This beam carries a robot's carriage along a belt-driven track. Measured from the middle of its underside, two 20 mm wide profile rails, 1660 mm long, lie at ±82 mm with their seats 100 mm up; their M5 screws come every 60 mm. The beam rests on six faced pads, 95 mm long, at ±160, ±470 and ±780 mm, with tapped M6 pairs at ±123 mm to hold it down. A 50 mm belt returns lengthwise, 38 mm up. Each end, 840 mm from the middle, takes M6 screws at ±48 mm, 26 and 78 mm up. Small switches must be movable along the rear side. The carriage brings 520 N of weight and 300 N m of tilt across the track. Fifty a year, indoors.

The rails and the belt run the same way for 1.7 m, so one constant section can do nearly everything: I extrude it in 6063-T6, 220 x 100 mm, and saw it to 1680 mm. One die replaces a long weldment that would need straightening.

- **Rails:** the tilt puts 300 / 0.164 = 1830 N on a rail, upward on one side. The deck is therefore 9 mm thick at the seats, 11 turns for each M5.
- **Straightness:** an extrusion isn't true enough for rails. Seats and feet stand 1 mm proud, so only these strips are milled, along with a 2.5 mm high shoulder that each rail is pushed against.
- **Belt:** a middle channel 92 x 90 mm lets it pass inside.
- **Sides:** 12 mm walls hold three T-slots each, for hold-down clamps and for switches at any place.
- **Ends:** round thickenings in the section give the M6 threads full metal.

The part in build123d (millimetres):

```python
"""Track beam."""

from collections import namedtuple
from functools import cache
from build123d import *

PITCH = {2: 0.4, 3: 0.5, 4: 0.7, 5: 0.8, 6: 1, 8: 1.25, 16: 2}
X = Vector(1, 0, 0)
Z = Vector(0, 0, 1)
SIDES = (-1, 1)
BEAM_L, BEAM_W, BEAM_H = 1680, 220, 100
BEAM_WALL, BEAM_SIDE, BEAM_DECK = 4, 12, 9
BEAM_LAND, BEAM_FOOT_Y, RAIL_SHOULDER = (22, 1), 95, (6, 2.5)  # milled feet and rail seats, and the edge that each rail is pushed against
BEAM_SLOTS = (30, 54, 78)
RAIL_Y = 82
RAIL_PITCH = 60
RAIL_W = 20
RAIL_XS = [RAIL_PITCH * (k - 13.5) for k in range(28)]
PULLEY_Z = 78
BEAM_SCREWS, HEAD_SCREWS = [[(s * 48, z) for s in SIDES] for z in (0, -52)]
Bore = namedtuple("Bore", "at along d depth thread pitch head head_depth sink through ream", defaults=(0, 0, 0, 0, 0, True, False))


def plain(at, along, d, depth, **more):
    return Bore(Vector(at), Vector(along), d, depth, **more)


def tapped(at, along, screw, thread, through=False, pitch=None, spare=3):
    """A tapped hole; a blind one is drilled so many spare pitches deeper."""
    pitch = pitch or PITCH[screw]
    return plain(at, along, screw, thread + spare * pitch * (not through), thread=thread, pitch=pitch, through=through)


def core_d(hole):
    return round(hole.d - hole.pitch + 0.01, 1) if hole.thread else hole.d


def drill(holes):
    """Cuts holes into the part that is being built."""
    tools = []
    for h in holes:
        r, start = (h.d if h.through else core_d(h)) / 2, -1
        if h.sink:
            side = [(h.sink / 2, start), (h.sink / 2, 0), (r, h.sink / 2 - r)]
        elif h.head:
            side = [(h.head / 2, start), (h.head / 2, h.head_depth), (r, h.head_depth)]
        elif h.thread and not h.through:
            side = [(h.d / 2, start), (h.d / 2, h.thread), (r, h.thread)]
        else:
            side = [(r, start)]
        end = h.depth + h.through
        outline = Wire.make_polygon([(x, 0, z) for x, z in [(0, start), *side, (r, end), (0, end)]])
        tools.append(Plane(h.at, z_dir=h.along) * Solid.revolve(Face(outline), 360, Axis.Z))
    add(tools, mode=Mode.SUBTRACT)


def band(r0, r1, z0, z1):
    """The corners of a rectangle."""
    return [(r0, z0), (r1, z0), (r1, z1), (r0, z1)]


def t_slot(plane_width):
    """An 8 mm T-slot that opens on +x of a section this wide."""
    edge = plane_width / 2
    half = [(edge, 4), (edge - 3, 4), (edge - 3, 7), (edge - 8, 7)]
    return half + [(x, -y) for x, y in reversed(half)]


@cache
def beam_section(stock=0):
    """stock: what the die leaves on feet, seats and shoulders."""
    web, inner, (land, relief) = HEAD_SCREWS[-1][0], BEAM_W / 2 - BEAM_SIDE, BEAM_LAND
    floor, edge = relief + BEAM_WALL, RAIL_Y - RAIL_W / 2
    with BuildSketch() as section:
        for y0, y1, z0, z1 in ((BEAM_FOOT_Y - land / 2, BEAM_FOOT_Y + land / 2, -stock, relief), (edge, edge + land, BEAM_H - relief, BEAM_H + stock),
                               (edge - RAIL_SHOULDER[0], edge + stock, BEAM_H - relief, BEAM_H + RAIL_SHOULDER[1])):
            Polygon(*band(y0, y1, z0, z1), align=None)
        mirror(about=Plane.YZ)
        with Locations((0, BEAM_H / 2)):
            RectangleRounded(BEAM_W, BEAM_H - 2 * relief, 3)
            RectangleRounded(2 * web - BEAM_WALL, BEAM_H - 2 * floor, 4, mode=Mode.SUBTRACT)
        with Locations(*[(s * (web + BEAM_WALL / 2 + inner) / 2, (BEAM_H - BEAM_DECK + floor) / 2) for s in SIDES]):
            RectangleRounded(inner - web - BEAM_WALL / 2, BEAM_H - BEAM_DECK - floor, 4, mode=Mode.SUBTRACT)
        with Locations(*[(y, PULLEY_Z + z) for y, z in BEAM_SCREWS + HEAD_SCREWS]):
            Circle(7)
        with Locations(*[Location((0, z), turn) for z in BEAM_SLOTS for turn in (0, 180)]):
            Polygon(*t_slot(BEAM_W), align=None, mode=Mode.SUBTRACT)
    return section.sketch


def beam_holes():
    return ([tapped((x, s * RAIL_Y, BEAM_H), -Z, 5, BEAM_DECK, through=True) for x in RAIL_XS for s in SIDES]
            + [tapped((s * BEAM_L / 2, y, PULLEY_Z + z), -s * X, 6, 18) for s in SIDES for y, z in BEAM_SCREWS + HEAD_SCREWS])


with BuildPart() as beam:
    extrude(Plane.YZ * beam_section(), BEAM_L / 2, both=True)
    drill(beam_holes())

result = beam.part
```
